- Carries the rotor of a robot joint's motor and the rotating parts of its brake, and drives the reducer.
- Datum: the rear bearing's inner ring, on its face toward the brake, z = 0, positive toward the brake. The ring is 33.8 outside; the bearing's cover has a 39 hole and reaches to z = 1.5.
- Reducer input: a hollow stub, 29.55 outside, reaching to z = 14.5; press fit.
- Rotor: bore 51, z = 6 to 33, bonded.
- Housing wall: hole 42, z = 37.5 to 40.5.
- Brake stack: starts at z = 42.5, pressed by 220 N against a 30 mm circlip (1.5 thick, groove 28.6 x 1.6) whose far face is at z = 54. Its rings have a 30.1 hole with two flats 28.15 apart. A ratchet between them is gripped by friction alone and must be able to slip round the shaft.
- Encoder ring: bore 30, z = 54 to 59.
- A 22 mm tube turns slowly inside.
- Up to 3,030 rpm; brake torque up to 3.3 N m.
- 900 a year.

Everything here sits on one axis, so the shaft is a row of turned steps. Steel C45 suits the press fit and the circlip groove, where the wall is only 2.3 mm.

The nose is 33.5 across and bears on the bearing's inner ring alone. Behind it, a bore of 29.5 grips the reducer's stub by 0.05 mm. A 54 mm collar stops the rotor, which is bonded on a seat of 50.96.

Through the housing wall the shaft is 32.5, then it steps to 29.96. That shoulder carries the brake spring's 220 N. Two milled flats, 28 apart, turn the brake's rings, while the ratchet's round hole rides on what is left of the diameter and can slip. A key would need a slot in a wall that is only 3 mm thick.

The 24 mm bore leaves 1 mm round the tube.

The model, in build123d:

```python
"""Motor shaft large. The brief's z = 0, the face of the bearing's inner ring, is at z = -34.5 here; z runs toward the brake in both."""

from types import SimpleNamespace
from build123d import *

BAND_W = 7.5
BAND_T = 1.5
BAND_LAP = 1.5  # a band reaches this far past its collar's end
BAND_GRIP = 1
SEAM_GAP = 2  # from a collar's end to the nose of the housing that turns on it
SLIP = 0.04  # play of pilots
LEAD = 0.5  # lead-in chamfers
BULKHEAD_T = 3
PLATE_T = 4
RATCHET_Z = 9.7
RATCHET_T = 1.2
FRICTION_T = 0.6
LINING_T = 0.5
WAVE_H = 6
CIRCLIP_T = 1.5
GROOVE_D = 28.6
GROOVE_W = 1.6
CLUTCH_Z, CIRCLIP_Z = RATCHET_Z - LINING_T - 2 * FRICTION_T - WAVE_H, RATCHET_Z + RATCHET_T + LINING_T + FRICTION_T
SHAFT_NECK, SHAFT_END, SHAFT_FLATS, SHAFT_BORE = 32.5, 30, 28, 24
RING_GAP = 1.5
BOARD_T, STANDOFF_BRAKE, STANDOFF_MID, YOKE_T = 1.6, 14, 10, 2
YOKE_Z = PLATE_T + STANDOFF_BRAKE
ENCODER_Z = YOKE_Z + YOKE_T
DRIVE_Z = ENCODER_Z + BOARD_T + STANDOFF_MID
BEARING_W, PILOT_H, COVER_LIP, SHAFT_GRIP = 7, 6, 1.5, 13
RETAINER_GROOVE = 0.9


def joint_size(**sizes):
    """A joint module: z runs along its axis toward the cap, +x out of its side port, from where the two axes cross."""
    j = SimpleNamespace(**sizes)
    j.collar = j.ring_w + BAND_W - BAND_LAP
    j.collar_d = j.seam - 2 * BAND_T
    j.band_bore = j.collar_d - BAND_GRIP
    j.dowel_r = (j.bore + j.throat) / 4
    j.face = j.collar - j.out  # the reducer's output face
    j.nose = j.face + SEAM_GAP
    j.gear_z = j.face + j.m + 1  # under the heads of the reducer's screws
    j.stack_z = j.seat + 1 + j.winding
    j.deck = j.stack_z + j.stack + j.winding + 1 + BULKHEAD_T
    j.front_bearing = j.face + PILOT_H - BEARING_W
    j.rear_bearing = j.seat - COVER_LIP - BEARING_W
    j.retainer = j.rear_bearing - RETAINER_GROOVE
    j.register = j.seals[1] - 3  # the reducer centres the bearing cover here
    j.cap_seat = j.deck + DRIVE_Z + BOARD_T + j.cap_post
    return j


LARGE = joint_size(
    name="large", d=122, seam=116, crown=720, top=76, out=79, port=67, wall=3.5, blend=(63.5, 61.5), cap_r=9, dish=86, ring_w=7,
    rim=(2, 39, 64.5), cap_edge=(20, 45, 66.5), posts=(45, 135, 225, 315), post_r=50.5,
    bore=104, throat=88, throat_floor=42, screws=24, m=4, radial_screw=12, long_screw=35, out_screw=16,
    gear_d=110, gear_pcd=102, output_d=88, output_pcd=77, pilot=64, cam_w=10, seat=-33, cover_t=4, cord=1.5, seals=(67, 90),
    bearing=(30, 42), wave=(41.6, 35, 2), shaft_bore=24, tube=(22, 19),
    stator_d=85, stack=23, winding=5.5, gap_d=63, rotor_bore=51, stack_rim=2.2, leads=(36.5, -22), lead_hole=14,
    deck_d=108.5, board_d=106, board_bore=30, notch=(38, 40), brake_at=180, cap_post=25,
    sockets={"port": (10, 29, -18), "tube": (-24, -18, 55), "motor": (21, -27.5, 14), "brake": (-41, -10, 0), "in": (-24, 33, 0), "out": (-22, 23, 0),
             "winding": (28, -12, 0)},  # x, y, way out
    link_at=155, tube_tie=150, camera_tie=(26, -4),
    power_pins=3, motor_amps=15, rated=130, peak=204, speed=180)
UP = (Align.CENTER, Align.CENTER, Align.MIN)


def around(r, angles, z=0):
    return [Rot(0, 0, a) * Pos(r, 0, z) for a in angles]


def half_section(*points):
    """The half section of a round piece through (diameter, z); a third entry marks the middle of an arc."""
    spots = [(-p[0] / 2, p[1]) for p in (*points, points[0])]
    with BuildSketch(Plane.XZ) as section:
        with BuildLine():
            for k, p in enumerate(points):
                if len(p) == 3:
                    ThreePointArc(*spots[k - 1:k + 2])
                elif len(points[(k + 1) % len(points)]) == 2:
                    Line(*spots[k:k + 2])
        make_face()
    return section.sketch


def turned(*points):
    with BuildPart() as piece:
        revolve(half_section(*points), Axis.Z)
    return piece.part


def sleeve(outer, inner, z0, z1):
    return turned((inner, z0), (outer, z0), (outer, z1), (inner, z1))


def motor_shaft_profile(j):
    z, nose, bore, seat = j.seat - COVER_LIP, j.bearing[0] + 3.5, j.bearing[0] - 0.5, j.rotor_bore - SLIP
    z0, z1, step, end = j.stack_z - 2, j.stack_z + j.stack + 2, j.deck + CLUTCH_Z, j.deck + ENCODER_Z - RING_GAP
    return [(bore + 2 * LEAD, z), (nose, z), (nose, z0 - 2), (j.rotor_bore + 3, z0 - 2), (j.rotor_bore + 3, z0), (seat, z0), (seat, z1), (SHAFT_NECK, z1 + 0.5),
            (SHAFT_NECK, step), (SHAFT_END - SLIP, step), (SHAFT_END - SLIP, end - LEAD), (SHAFT_END - SLIP - 2 * LEAD, end),
            (SHAFT_BORE, end), (SHAFT_BORE, j.seat + SHAFT_GRIP + 1), (bore, j.seat + SHAFT_GRIP + 1), (bore, z + LEAD)]


j = LARGE

with BuildPart() as shaft:
    revolve(half_section(*motor_shaft_profile(j)), Axis.Z)
    add(Pos(0, 0, j.deck + CIRCLIP_Z + CIRCLIP_T) * sleeve(SHAFT_END + 1, GROOVE_D, -GROOVE_W, 0), mode=Mode.SUBTRACT)
    with Locations(around(SHAFT_FLATS / 2 + 5, (90, 270), j.deck + CLUTCH_Z)):  # flats that drive the friction rings
        Box(10, SHAFT_END, 20, align=UP, mode=Mode.SUBTRACT)

result = shaft.part
```
